A sheet guard travels with our conveyor's tail pulley. This part holds its left end, seen along the goods' travel, and ties it to the bearing housing outside the frame. Heights and lengths are from the pulley's axis, widths from the frame plate's inner face.

- Guard: its end is 5.42 mm inside. Its web is 90 mm toward the bed, running down from axis height; its upper leg reaches back to 66.5 mm.
- Frame plate: 3.42 mm thick, with a slot 40 mm high centred on the axis. Keep 2 mm clear inside.
- Housing: a pocket 37 mm high and 28 mm wide, centred 20.9 mm outside; its tail-side wall is at 44 mm. An 11.9 mm screw pilot lies on its centre, and a 25.4 mm collar clamps with 900 N. The collar leaves 4 mm of length.
- With the pulley fully in, a roller's underside is 14.7 mm above the axis, 80 mm toward the bed.
- 300 a year, indoors.

One bent piece does it: a plate beside the guard and a tongue at right angles, reaching out through the slot into the pocket. It is 3.42 mm S235, laser-cut, bent and powder coated, and leaves 0.58 mm of the 4 mm free for the collar to turn.

- **Tongue:** 36 mm high. Clamped flat on the pocket's wall, it keeps the guard from tipping, and it passes the slot with 2 mm above and below. It is 40 mm deep, which ends just inside the housing's outer face.
- **Hole:** 12.7 mm, on the axis and 26.3 mm from the plate's inner face, over the 11.9 mm pilot.
- **Plate:** it extends 97 mm from the axis, 7 mm past the guard's web, which leaves a ledge for the weld.
- **Upper edge:** it falls at 45 degrees from 18 to 7 mm above the axis. At 18 mm throughout, it would hit the roller when the pulley is drawn in.

The model, in build123d:

```python
"""Far nip carrier, for the guard's left end. The origin lies on the pulley's axis and on the carrier plate's inner face,
5.42 mm inside the frame plate's inner face. x points away from the bed, y up and z outward."""

from build123d import *

GA10 = 3.42
PLATE_THICK = 9.53
RELIEF = 1  # from the end of a bend to its flange's ears; this part has none
PLATE_CORNER = 3
UCT_POCKET = (44, 60)
UCT_POCKET_HEIGHT = 37
GUIDE_SPACER = 12.7
TAKEUP_OUT = GA10 + GUIDE_SPACER + PLATE_THICK / 2  # the pocket's centre, from the frame plate's inner face
NIP_WEB = 90
CARRIER_PLAY, CARRIER_RIM, CARRIER_FOOT = 2, 7, (78, -52)
CARRIER_TONGUE, CARRIER_REACH, CARRIER_HOLE = UCT_POCKET_HEIGHT - 1, 40, 12.7
UP = (Align.CENTER, Align.CENTER, Align.MIN)


def at(origin, z_dir, x_dir=None):
    return Plane(origin, x_dir or ((0, 1, 0) if z_dir[0] else (1, 0, 0)), z_dir).location


def outline(*corners):
    """A flat face through these corners."""
    area = sum(a[0] * b[1] - a[1] * b[0] for a, b in zip(corners, corners[1:] + corners[:1]))
    with BuildSketch() as face:
        Polygon(*(corners if area > 0 else corners[::-1]), align=None)
    return face.sketch


def span(x0, x1, y0, y1):
    return outline((x0, y0), (x1, y0), (x1, y1), (x0, y1))


def flange(start, end, t, reach, ears=(0, 0)):
    """A square bend up from a sheet on z = 0 that lies left of the line start to end, which is the flange's outer face.
    Ears lengthen the flat part past the bend, to close a corner."""
    start, end = Vector(*start), Vector(*end)
    along = (end - start).normalized()
    plane = Plane(start, Vector(0, 0, 1).cross(along), along)
    with BuildPart() as bent:
        with BuildSketch(plane):
            with BuildLine():
                RadiusArc((2 * t, 0), (0, 2 * t), 2 * t)
                Polyline((0, 2 * t), (0, reach), (t, reach), (t, 2 * t))
                RadiusArc((t, 2 * t), (2 * t, t), -t)
                Line((2 * t, t), (2 * t, 0))
            make_face()
        extrude(amount=(end - start).length, dir=along)
        if any(ears):
            with BuildSketch(plane.offset(-ears[0])):
                add(span(0, t, 2 * t + RELIEF, reach))
            extrude(amount=(end - start).length + sum(ears), dir=along)
    return bent.part


BEND_ZONE = 2 * GA10


def make_near_nip_carrier():
    """Welded on the nip guard's end. Its tongue reaches through the frame plate into the bearing's pocket, where it sits on the screw's pilot
    and is clamped by its collar: the guard travels with the pulley. This is the right end's carrier, with x toward the bed; the left end's is its mirror image."""
    face, half, back = UCT_POCKET[0], CARRIER_TONGUE / 2, NIP_WEB + CARRIER_RIM
    root, neck = face + BEND_ZONE, face + 2 * BEND_ZONE
    with BuildPart() as carrier:
        with BuildSketch() as blank:
            add(outline((root, half), (neck, half), (neck + half - CARRIER_RIM, CARRIER_RIM), (back, CARRIER_RIM), (back, CARRIER_FOOT[1]), CARRIER_FOOT, (neck, -half), (root, -half)))
            fillet(blank.vertices().group_by(Axis.X)[-1], PLATE_CORNER)
        extrude(amount=GA10)
        add(flange((face, half), (face, -half), GA10, CARRIER_REACH))
        with Locations(at((face, 0, GA10 + CARRIER_PLAY + TAKEUP_OUT), (1, 0, 0))):
            Cylinder(CARRIER_HOLE / 2, GA10, align=UP, mode=Mode.SUBTRACT)
    return carrier.part


piece = make_near_nip_carrier()

with BuildPart() as mirrored:
    mirror(piece, Plane.YZ)

result = mirrored.part
```
